Closes an immersion pump's chamber from below, takes in coolant and guides 44 L/min to a riser. Sizes in mm from the seam with the pump support, up positive; angles counterclockwise from above, riser at 0°.
- Support: 93.3 bore up to +3.8, for a 90 x 2 O-ring. Three 3.5 x 25 screws at radius 41.4, at 25, 140 and 250°, enter it at +4.5.
- Chamber plate: rests on this part at +4.5. Its window to the riser lies outside radius 36.2, from -40 to 25°.
- Impeller: 65 across, counterclockwise, vane edges at -10.4, running gap 0.6.
- Shut valve: 0.8 bar.
- Must pass a 100 hole. Tank floor at -45.5. Stood on a bench, the intake stays clear.
- Comes off with hand tools for clearing chips.
- Alkaline emulsion, 5 to 50 °C; 6,000 a year.

One moulding in PP-GF30, which stands alkaline emulsion, forms intake, spiral and feet. The mould pulls straight, and its core shapes the spiral.

The spiral wall widens from radius 34 to 43 mm round the impeller. Behind the tongue the channel is roughly 100 mm², so 44 L/min runs at about 7.3 m/s. A ramp of 7 mm radius then turns it up into the window. The intake is 28 mm across, where the flow is only 1.2 m/s.

The spigot is 90 mm across in the 93.3 mm bore. That leaves 1.65 mm for the 2 mm cord, a squeeze of 17.5%.

A shut valve pushes with 0.08 x 6,840 = 547 N, about 200 N on the most loaded screw. The screws are unevenly spaced, so the spiral can only end under the riser. Pockets between them keep thick walls from sinking.

Three 11 mm feet hold the intake off a bench. Two notches at the seam take a screwdriver, since the O-ring holds the part in.

CAD program (CadQuery, mm):

```python
"""Pump bottom. Heights count up from the underside of the feet; the seam, the brief's zero, is at 25.5."""

import math
import cadquery as cq

DRAFT, CAST_DRAFT = 0.6, 2
WALL = 3.5
SEAM_Z = 25.5
CHAMBER_R = 49
FOOT_H, FOOT_R, FOOT_ARC, FOOT_ANGLES, BELT_Z, CUP_R = 11, 41, 24, (60, 180, 300), 20, 47.5
INLET_R, ROOM_R, LIP_R, LIP_Z = 14, 43, 45, 30
GLAND_R = 46.65
GLAND_Z = (26.8, 29.3)
PRY_ANGLES, PRY_W, PRY_H = (15, 165), 8, 1.5  # notches for a screwdriver
BOSS_CIRCLE, BOSS_R, BOSS_ANGLES = 41.4, 3.5, (25, 140, 250)  # uneven, so that the volute fits only under the riser
BOSS_CLEAR = 3.8
BOSS_SEAT_Z = 13.2
SEALING_WASHER = (3.7, 7, 0.5)
VOLUTE = ((34, -50), (34.9, 25), (35.8, 100), (37.4, 250), (ROOM_R, 310))  # radius and angle, from the tongue on
VOLUTE_END = 20
RAMP_R = 7
UNDER_POCKET = ((42.4, 258), (44.5, 301))
VANE_T = 2.2
FLOOR_Z = FOOT_H + WALL


def polar(radius, angle):
    return radius * math.cos(math.radians(angle)), radius * math.sin(math.radians(angle))


BOSSES = [polar(BOSS_CIRCLE, a) for a in BOSS_ANGLES]


def arc_slot(z, radius, start, end, width):
    """Outline of a slot along an arc about the pump's axis."""
    return (
        cq.Workplane("XY", origin=(0, 0, z))
        .moveTo(*polar(radius, start))
        .threePointArc(polar(radius, (start + end) / 2), polar(radius, end))
        .offset2D(width / 2)
    )


def pockets_between(angles, radius, width, boss):
    """Curved pockets that core out a thick ring between the bosses of its screws."""
    margin = math.degrees((boss + width / 2) / radius)
    return [
        arc_slot(LIP_Z, radius, start + margin, end - margin, width).extrude(FLOOR_Z - LIP_Z, taper=DRAFT)
        for start, end in zip(angles, angles[1:])
    ]


def volute():
    """The spiral room round the impeller; behind the tongue it runs on to the riser."""
    (start, angle), (second, _) = VOLUTE[:2]
    spiral = [cq.Vector(*polar(*p)) for p in VOLUTE]
    first = cq.Edge.makeThreePointArc(*spiral[:3])
    walls = [first]
    for p in spiral[3:]:
        walls.append(cq.Edge.makeTangentArc(walls[-1].endPoint(), walls[-1].tangentAt(1), p))
    outside = cq.Edge.makeThreePointArc(
        spiral[-1],
        cq.Vector(*polar(ROOM_R, (VOLUTE[-1][1] + 360 + VOLUTE_END) / 2)),
        cq.Vector(*polar(ROOM_R, VOLUTE_END)),
    )
    tongue = cq.Edge.makeTangentArc(spiral[0], first.tangentAt(0) * -1, cq.Vector(*polar(start + VANE_T, angle)))
    inside = cq.Edge.makeTangentArc(
        tongue.endPoint(), tongue.tangentAt(1), cq.Vector(*polar(second + VANE_T, VOLUTE_END))
    )
    across = cq.Edge.makeLine(outside.endPoint(), inside.endPoint())
    room = cq.Wire.assembleEdges([*walls, outside, across, inside, tongue])
    floor = room.offset2D(-(LIP_Z - FLOOR_Z) * math.tan(math.radians(DRAFT)), "intersection")[0]
    return cq.Solid.makeLoft(
        [room.moved(cq.Location((0, 0, LIP_Z))), floor.moved(cq.Location((0, 0, FLOOR_Z)))]
    )


def under_pocket():
    """Cores out, from below, where the spiral runs into the outer wall."""
    start, end = (polar(*p) for p in UNDER_POCKET)
    return (
        cq.Workplane("XY", origin=(0, 0, FOOT_H))
        .moveTo(*start)
        .radiusArc(end, -ROOM_R)
        .offset2D(VANE_T / 2)
        .extrude(SEAM_Z - 1 - FOOT_H, taper=DRAFT)
    )


def make_ring(bore, outside, height):
    return cq.Workplane("XY").circle(outside / 2).circle(bore / 2).extrude(height)


# turns the liquid up into the riser
end = polar(ROOM_R - 3, VOLUTE_END)[1]
ramp = (
    cq.Workplane("YZ")
    .moveTo(end - RAMP_R, FLOOR_Z)
    .threePointArc(
        (end - RAMP_R + RAMP_R * math.sqrt(0.5), FLOOR_Z + RAMP_R - RAMP_R * math.sqrt(0.5)),
        (end, FLOOR_Z + RAMP_R),
    )
    .lineTo(end + 2, FLOOR_Z + RAMP_R)
    .lineTo(end + 2, FLOOR_Z)
    .close()
    .extrude(LIP_R)
    .intersect(make_ring(2 * VOLUTE[1][0] + VANE_T / 2, ROOM_R + LIP_R, LIP_Z))
)

foot = arc_slot(FOOT_H, FOOT_R - WALL / 2, -FOOT_ARC / 2 + 2, FOOT_ARC / 2 - 2, WALL).extrude(
    -FOOT_H, taper=CAST_DRAFT
)

bottom = (
    cq.Workplane("XZ")
    .polyline([
        (INLET_R + 0.2, FOOT_H), (CUP_R - 0.3, FOOT_H), (CUP_R, BELT_Z), (CHAMBER_R - 0.1, BELT_Z + 1), (CHAMBER_R, SEAM_Z),
        (GLAND_R - 0.1, SEAM_Z), (GLAND_R - 0.1, GLAND_Z[0]), (LIP_R, GLAND_Z[0]), (LIP_R, LIP_Z - 0.3), (LIP_R - 0.2, LIP_Z),
        (INLET_R + 1, LIP_Z), (INLET_R, FLOOR_Z),
    ])
    .close()
    .revolve(360, (0, 0, 0), (0, 1, 0))
)
bottom = bottom.faces("<Z").edges(cq.selectors.RadiusNthSelector(0)).fillet(2)
bottom = bottom.faces("<Z").edges(cq.selectors.RadiusNthSelector(-1)).fillet(3)
for a in FOOT_ANGLES:
    bottom = bottom.union(foot.rotate((0, 0, 0), (0, 0, 1), a))

# The volute, and pockets that core out its wall between the screws
bottom = bottom.cut(cq.Workplane(obj=volute()))
for pocket in pockets_between(BOSS_ANGLES, BOSS_CIRCLE, 2 * VANE_T, BOSS_R - 0.2):
    bottom = bottom.cut(pocket)
bottom = bottom.cut(under_pocket())
bottom = bottom.union(ramp)

for x, y in BOSSES:
    clearance = cq.Solid.makeCone(
        BOSS_CLEAR / 2, BOSS_CLEAR / 2 + 0.15, LIP_Z - BOSS_SEAT_Z, cq.Vector(x, y, BOSS_SEAT_Z)
    )
    seat = cq.Solid.makeCone(
        SEALING_WASHER[1] / 2 + 0.2, SEALING_WASHER[1] / 2 + 0.1, WALL, cq.Vector(x, y, BOSS_SEAT_Z - WALL)
    )
    bottom = bottom.cut(cq.Workplane(obj=clearance)).cut(cq.Workplane(obj=seat))

pry_notch = (
    cq.Workplane("XY")
    .box(2 * (CHAMBER_R - GLAND_R), PRY_W, PRY_H, centered=(True, True, False))
    .translate((CHAMBER_R, 0, SEAM_Z - PRY_H))
)
for a in PRY_ANGLES:
    bottom = bottom.cut(pry_notch.rotate((0, 0, 0), (0, 0, 1), a))

result = bottom
```
